- Bottom member at the short end of a dust hood. It stands on the bench, ties two corner pieces together and carries a clear end pane of about 2.4 kg.
- Free length between the corner pieces: 690 mm. Their side faces are 30 mm wide and 33 mm high, and the sill should be flush with them.
- The corner pieces have 25 mm spigots, made to fit the inside of whatever section is chosen. Each is secured by a 2.9 mm tapping screw, 12 mm from the sill's end and 22 mm from its outer face, driven from above.
- Pane: 4.75 to 5.25 mm thick, standing upright with its mid-plane 11 mm behind the outer face. It must lift out upward when the top frame is off.
- Spilt solvent may lie on the bench.
- 120 a year.

A pane that stands on its edge needs one groove along the top and nothing else, so the section is constant and can be extruded in 6063. Sawing to 690 mm and two drilled holes finish it, before it is powder coated. The aluminium itself withstands the usual solvents; acetone or acetonitrile left standing can soften the coating, so with this finish the sill does not yet withstand spills that lie on the bench. It must be anodised instead of powder coated.

The section is 30 mm wide and 33 mm high, level with the corner pieces. Its groove is 5.6 mm wide and 9 mm deep, centred 11 mm from the outside. The pane rests on the groove's floor without glue or screws and lifts straight out.

The sill is hollow with 2 mm walls, which also run round the groove. That leaves a closed tube for the spigots and keeps the hood light to carry.

The two 3.4 mm screw holes are in the top face, beside the groove on the inner side. There they can be reached from above. The lower outer edge is rounded to R3.

The model, in build123d:

```python
"""End sill, drawn along z from one end: x runs inward from the outer face, y upward from the bench."""

from build123d import *

X, Y, Z = Vector(1, 0, 0), Vector(0, 1, 0), Vector(0, 0, 1)
CUT = Mode.SUBTRACT


def facing(point, way, across=None):
    """A place whose z axis points along way."""
    return Location(Plane(point, x_dir=across, z_dir=way))


CORE = {2.5: 2.05, 3: 2.5, 4: 3.3, 5: 4.2, 6: 5, 8: 6.8, 12: 10.5, 6.35: 5.5, 2.2: 1.8, 2.9: 2.3}
CLEAR = {2.2: 2.7, 2.5: 2.9, 2.9: 3.4, 3: 3.4, 4: 4.5, 5: 5.5, 6: 6.6, 8: 9}
LEAD_IN = 0.3
HOOD_DEEP, HOOD_LONG, HOOD_HIGH = 750, 1080, 620
MEMBER, MEMBER_ROUND, MEMBER_WALL, SILL_HIGH = 30, 20, 2, 33
GROOVE_AT, GROOVE_WIDE, GROOVE_DEEP = 11, 5.6, 9
SPIGOT_SCREW = (22, 12)
SHORT_RAIL = HOOD_DEEP - 2 * MEMBER
PANEL = 5
DOOR_HIGH, DOOR_GAP, PIVOT_IN = 548, 4, 16
FOLD = 232
DOOR_STOP_HOLES = (8, 14.5)
BUSH_D = 8
DOOR_X, DOOR_Z = GROOVE_AT - HOOD_DEEP / 2, SILL_HIGH + DOOR_GAP + DOOR_HIGH / 2
DOORS = [facing((DOOR_X, MEMBER + PIVOT_IN, DOOR_Z), Z, Y), facing((DOOR_X, HOOD_LONG - MEMBER - PIVOT_IN, DOOR_Z), -Z, -Y)]
REED = (44, 9, 8)
REED_HOLES = (-26, 26)
REED_DOWN = 25
MAGNET_X = FOLD + 66
MAGNETS = [door * facing((MAGNET_X, -PANEL / 2, up * (DOOR_HIGH - REED[1]) / 2), -Y, X) for door, up in zip(DOORS, (1, -1))]
REEDS = [facing((MEMBER - HOOD_DEEP / 2, magnet.position.Y, HOOD_HIGH - REED_DOWN), X, Y) for magnet in MAGNETS]


def rounds(places, d, top, bottom, mode=CUT):
    """A hole (or a boss) along the z axis of each place, between two heights."""
    with Locations(*[place * Pos(0, 0, (top + bottom) / 2) for place in places]):
        Cylinder(d / 2, top - bottom, mode=mode)


def funnel(places, d, top, deep, slope=1.0):
    """A cone that narrows from d at top: a countersink, a lead-in or a drill's point."""
    with Locations(*[place * Pos(0, 0, top - deep / 2) for place in places]):
        Cone(max(d / 2 - deep * slope, 0), d / 2, deep, mode=CUT)


def drilled(places, d, top, bottom):
    """A blind hole that ends in the drill's point."""
    rounds(places, d, top, bottom)
    funnel(places, d, bottom, 0.3 * d, 2)


def seated(places, d, top, bottom, blind=False, spare=1):
    """A reamed or bored seat with a lead-in; a blind one is drilled deeper by spare."""
    rounds(places, d, top, bottom)
    funnel(places, d + 2 * LEAD_IN, top, LEAD_IN)
    if blind:
        drilled(places, round(d - 0.2, 1), top, bottom - spare)


def member_outline(sill, inset):
    """The outline of a hood member about its outer corner, drawn in by inset."""
    high = SILL_HIGH if sill else MEMBER
    with BuildSketch() as shape:
        with Locations((inset, inset)):
            Rectangle(MEMBER - 2 * inset, high - 2 * inset, align=Align.MIN)
        fillet(shape.vertices().sort_by_distance((0, 0, 0))[0], max((3 if sill else MEMBER_ROUND) - inset, 0.8))
        with Locations((GROOVE_AT, high), *([] if sill else [Location((MEMBER, GROOVE_AT), 90)])):
            Rectangle(GROOVE_WIDE + 2 * inset, 2 * (GROOVE_DEEP + inset), mode=CUT)
    return shape.sketch


def member_section(sill=False):
    with BuildSketch() as section:
        add(member_outline(sill, 0))
        add(member_outline(sill, MEMBER_WALL), mode=CUT)
    return section.sketch


length = SHORT_RAIL
sill = True
door = False

high = SILL_HIGH if sill else MEMBER
with BuildPart() as bar:
    extrude(member_section(sill), amount=length)
    rounds([facing((SPIGOT_SCREW[0], high, z), Y) for z in (SPIGOT_SCREW[1], length - SPIGOT_SCREW[1])], CLEAR[2.9], 0, -MEMBER_WALL)
    if door:
        seated([facing((GROOVE_AT, high, z), Y) for z in (PIVOT_IN, length - PIVOT_IN)], BUSH_D, 0, -GROOVE_DEEP - MEMBER_WALL)
        rounds([facing((GROOVE_AT + u, high, length / 2), Y) for u in DOOR_STOP_HOLES], CORE[2.9], 0, -MEMBER_WALL)
    if door and not sill:
        rounds([facing((MEMBER, REED_DOWN, reed.position.Y - MEMBER + u), X) for reed in REEDS for u in REED_HOLES], CORE[2.2], 0, -MEMBER_WALL)

result = bar.part
```
